One shaft behind a generator's panel must work fuel valve, stop switch and choke. Depths are behind the panel's rear face; angles are seen from the front, anticlockwise from a line that rises 5 degrees to the right, as the whole works is tilted on the panel. It turns clockwise from off, 55 degrees to on and 55 more to choke.

- Panel: 1.7 thick, hole 8.4. The knob needs an 8 mm shaft with flats 6 apart, ending 15 ahead of the rear face, with a hole for a 2.9 screw.
- Housing floor: depth 6.7, 2.5 thick, bore 8.3. Its stop slot spans 140 to 280 degrees, radii 6.2 to 10.8.
- Valve tongue: 4.4 x 2.5, entering from behind as far as depth 3.5. At off its long side lies along the zero line.

At depth 3.4:
- sprung 6 mm ball at 45 degrees, to hold each place
- choke follower, 8 mm round, at 180: centre from radius 16 to 22, at choke only, against 30 N
- switch plunger at 290: pushed from radius 17.2 to 18, at off only

20,000 a year.

Ball, follower and plunger share one plane, so a single 3 mm disc on the shaft does all three jobs. Its base radius is 12 mm, and one lobe rises to 18. At off the lobe's crest stands at the plunger. After 110 degrees the same crest stands under the choke follower. At on it touches neither.

The ramp to choke climbs 6 mm in 46 degrees. Against 30 N this takes on average 30 × 6 / 0.8 = 225 N mm before friction. The ramp's mean slope is 0.5 at a mean radius of 15 mm, so a friction of 0.2 makes it 30 × 15 × 0.7 / 0.9 = 350 N mm, still easy by hand.

Three recesses, 0.8 mm deep and 55 degrees apart, catch the ball. A lug 30 degrees wide runs in the 140 degree slot, which leaves exactly 110 degrees of travel. Bosses either side of the disc leave 0.15 mm to panel and floor. A 5.2 x 2.7 slot in the rear end drives the valve.

Acetal slides on steel and nylon without grease. The part is injection moulded in two plates, parted at the disc's front face.

The model, in CadQuery:

```python
"""Dial cam. The ramp works the choke lever, and its crest presses the stop switch at off.

Drawn at off. Z runs forward from the panel's rear face, so depths behind it are negative.
"""

from math import cos, radians, sin, tan
import cadquery as cq

SMALL_PILOT = 2.4
FASCIA_T = 0.46
PLATE_T = 1.21
PANEL_T = FASCIA_T + PLATE_T
DIAL_STEP = 55
SHAFT_D, SHAFT_FLAT, SHAFT_Z = 8, 3, 15
CAM_R, CAM_LIFT, CAM_Z, WORKS_DEPTH, WORKS_T = 12, 6, -3.4, 6.7, 2.5
BALL_ANGLE = 45
NOTCH_DEPTH = 0.8


def polar(r, angle):
    return r * cos(radians(angle)), r * sin(radians(angle))


def peg(z, d, length):
    """A round boss on the dial's axis, up from z, or down if the length is negative."""
    return cq.Workplane("XY", origin=(0, 0, z)).circle(d / 2).extrude(length)


def drafted_peg(z, way, d, length, draft):
    """A round boss or hole on the dial's axis; it narrows by the draft."""
    return cq.Solid.makeCone(
        d / 2, d / 2 - length * tan(radians(draft)), length, cq.Vector(0, 0, z), cq.Vector(0, 0, way)
    )


STOP_R, STOP_ANGLE, STOP_WIDTH, STEM_D = (6.5, 10.5), 250, 30, 5

high, rear = CAM_R + CAM_LIFT, -WORKS_DEPTH - WORKS_T

# Cam plate
cam = (
    cq.Workplane("XY", origin=(0, 0, CAM_Z))
    .moveTo(*polar(CAM_R, 330))
    .threePointArc(polar(CAM_R, 106), polar(CAM_R, 242))
    .spline(
        [polar(CAM_R + CAM_LIFT / 2, 265), polar(high, 288)],
        tangents=[polar(1, 322), polar(1, 370)],
        includeCurrent=True,
    )
    .threePointArc(polar(high, 293), polar(high, 298))
    .spline([polar(CAM_R, 330)], tangents=[polar(1, 403), polar(1, 445)], includeCurrent=True)
    .close()
    .extrude(1.5, both=True)
)

# Ball notches
notches = (
    cq.Workplane("XY", origin=(0, 0, CAM_Z))
    .pushPoints([polar(CAM_R - NOTCH_DEPTH + 4, BALL_ANGLE + i * DIAL_STEP) for i in range(3)])
    .circle(4)
    .extrude(2, both=True)
)
cam = cam.cut(notches)

# Hubs and shaft
cam = (
    cam.union(peg(CAM_Z + 1.5, 11, -CAM_Z - 1.65))
    .union(peg(CAM_Z - 1.5, 11, -(WORKS_DEPTH + CAM_Z - 1.65)))
    .union(peg(rear, SHAFT_D, 3))
    .union(cq.Workplane(obj=drafted_peg(-1, 1, SHAFT_D, SHAFT_Z + 1, 0.6)))
)

# Shaft flats
for s in (-1, 1):
    flat = (
        cq.Workplane("XZ", origin=(0, 5, 0))
        .polyline(
            [
                (s * SHAFT_FLAT, PANEL_T + 0.5),
                (s * 5, PANEL_T + 0.5),
                (s * 5, SHAFT_Z),
                (s * (SHAFT_FLAT - 0.12), SHAFT_Z),
            ]
        )
        .close()
        .extrude(10)
    )
    cam = cam.cut(flat)

# Stop sector
stop = (
    cq.Workplane("XZ")
    .moveTo(sum(STOP_R) / 2, (rear + CAM_Z) / 2)
    .rect(STOP_R[1] - STOP_R[0], CAM_Z - rear)
    .revolve(STOP_WIDTH, (0, 0, 0), (0, 1, 0))
    .rotate((0, 0, 0), (0, 0, 1), STOP_ANGLE)
)
cam = cam.union(stop)

# Screw pilot in the shaft, and the stem's slot in the rear
stem_slot = cq.Workplane("XY", origin=(0, 0, rear)).rect(STEM_D + 0.2, 2.7).extrude(7, taper=0.6)
cam = cam.cut(cq.Workplane(obj=drafted_peg(SHAFT_Z, -1, SMALL_PILOT, 12, 0.6))).cut(stem_slot)

result = cam
```
